- Rear half of a button pod on the outside of a stringer. It closes the pod's back, its underside and the tops of both ends, and holds the pod to the machine's skin.
- Datum: the skin's face, the pod's middle and its underside.
- The front half is a 1.2 mm wall, 610 mm long, standing 90 mm out, with 60 mm outside radii at the front corners. Its upper edge slopes from 111 mm at the skin to 71 mm in front.
- Between 155 mm either side of the middle, the front half has its own sunken top at 71 mm. Buttons there hang down to 26 mm, within 92 mm of the middle. They are clamped and wired after the halves are joined.
- The skin has holes for 4.2 mm tapping screws, 155 mm either side and 35 mm up, driven from inside the machine. Midway between them a 32 mm cable bush stands 3.5 mm proud. The skin's lower edge is level with the pod's underside, and rounds inward over its lowest 5.5 mm.
- Load: 100 N down on a button, 50 mm from the skin.
- 200 a year.

Back, underside and both sloping end tops are one 1.2 mm DC01 sheet, laser-cut and folded. That leaves a single part to weld into the front half, with which it is powder-coated. The underside has 58.8 mm corner radii, to fit inside the front's 60 mm corners. The end tops slope by atan(40/90) = 24° to follow its upper edge.

Once the halves are welded, the buttons can only be clamped and wired from behind. So the back has a window 270 mm wide and 40 mm high, from 15 to 55 mm up. It spans all the buttons and clears the 32 mm cable bush, which would otherwise hold the pod off the skin. When the pod is screwed on, the skin covers the window.

The screws bite in two 3.2 mm holes, 155 mm either side of the middle and 35 mm up, which is 20 mm beyond the window's ends. Without them the pod couldn't be screwed on.

A 100 N push on a button tips the pod about the lower end of the skin's flat face, 5.5 mm up and so 29.5 mm below the screws. It pulls each screw with 100 x 50/29.5/2 = 85 N.

The model, in CadQuery:

```python
"""Short pod back."""

import math
import cadquery as cq

POD_SHOULDER = 150
POD_LENGTH = 610
POD_WELL = POD_LENGTH - 2 * POD_SHOULDER
POD_T, POD_DEPTH, POD_R, POD_FRONT, POD_BACK = 1.2, 90, 60, 71, 111
POD_SLOPE = math.atan2(POD_BACK - POD_FRONT, POD_DEPTH)
POD_SCREW_Z, POD_WINDOW = 35, 40
POD_SCREW_HOLE = 3.2  # in which a 4.2 mm tapping screw bites


def pod_shoulder():
    """The sloping top at the right end, with its fold. It lies within the wall."""
    t, r, stretch = POD_T, POD_R - POD_T, 1 / math.cos(POD_SLOPE)
    start, end = POD_WELL / 2, POD_LENGTH / 2 - POD_T
    top = cq.Plane(origin=(0, 0, POD_BACK), xDir=(1, 0, 0), normal=(0, math.sin(POD_SLOPE), math.cos(POD_SLOPE)))
    tip = [top.toWorldCoords((0, (POD_DEPTH - t) * stretch, w)) for w in (0, -t)]
    inside = POD_BACK - t * (math.tan(POD_SLOPE) + stretch)
    middle = (start + end) / 2
    shoulder = (
        cq.Workplane("YZ", origin=(start, 0, 0))
        .polyline([(0, POD_FRONT), (0, POD_BACK), *[(p.y, p.z) for p in tip], (t, inside), (t, POD_FRONT)])
        .close()
        .extrude(end - start)
        .edges(cq.selectors.NearestToPointSelector((middle, t, inside)))
        .fillet(t)
        .edges(cq.selectors.NearestToPointSelector((middle, 0, POD_BACK)))
        .fillet(2 * t)
    )
    corner = cq.Workplane(top).center(end - r, (POD_DEPTH - POD_R) * stretch)
    waste = corner.rect(2 * r, 2 * r, centered=False).extrude(2 * t, both=True)
    rounding = corner.ellipse(r, r * stretch).extrude(2 * t, both=True)
    return shoulder.cut(waste.cut(rounding))


def pod_back():
    """Screwed to the skin; floor and shoulders are folded from it. The buttons are clamped and wired through its window."""
    t, inner, shoulder = POD_T, POD_LENGTH / 2 - POD_T, pod_shoulder()
    well, bend = POD_WELL / 2 - t, POD_WELL / 2 - 2 * t

    # The wall, relieved at the ends of the floor's bend
    half = [
        (bend, 2 * t),
        (bend, 3 * t),
        (well, 3 * t),
        (well, t),
        (inner, t),
        (inner, POD_BACK - 5 * t),
        (well, POD_BACK - 5 * t),
        (well, POD_BACK - t),
    ]
    wall = cq.Workplane("XZ").polyline(half + [(-x, z) for x, z in reversed(half)]).close().extrude(-t)

    # A square bend of inside radius t
    diagonal = math.sqrt(0.5)
    fold = (
        cq.Workplane("YZ")
        .moveTo(2 * t, 0)
        .threePointArc((2 * t * (1 - diagonal), 2 * t * (1 - diagonal)), (0, 2 * t))
        .lineTo(t, 2 * t)
        .threePointArc((t * (2 - diagonal), t * (2 - diagonal)), (2 * t, t))
        .close()
        .extrude(bend, both=True)
    )

    floor = (
        cq.Workplane("XY", origin=(0, 2 * t, 0))
        .box(2 * inner, POD_DEPTH - 3 * t, t, centered=(True, False, False))
        .edges("|Z and >Y")
        .fillet(POD_R - t)
    )

    window = (
        cq.Workplane("XY", origin=(0, t / 2, POD_SCREW_Z))
        .box(POD_WELL - POD_WINDOW, t, POD_WINDOW)
        .edges("|Y")
        .fillet(8)
    )

    # In line with the skin's holes, beyond the window's ends
    screw_holes = (
        cq.Workplane("XZ", origin=(0, 0, POD_SCREW_Z))
        .pushPoints([(-POD_WELL / 2, 0), (POD_WELL / 2, 0)])
        .circle(POD_SCREW_HOLE / 2)
        .extrude(-t)
    )

    return (
        wall.cut(window)
        .cut(screw_holes)
        .union(shoulder)
        .union(shoulder.mirror("YZ"))
        .union(fold)
        .union(floor)
    )


result = pod_back()
```
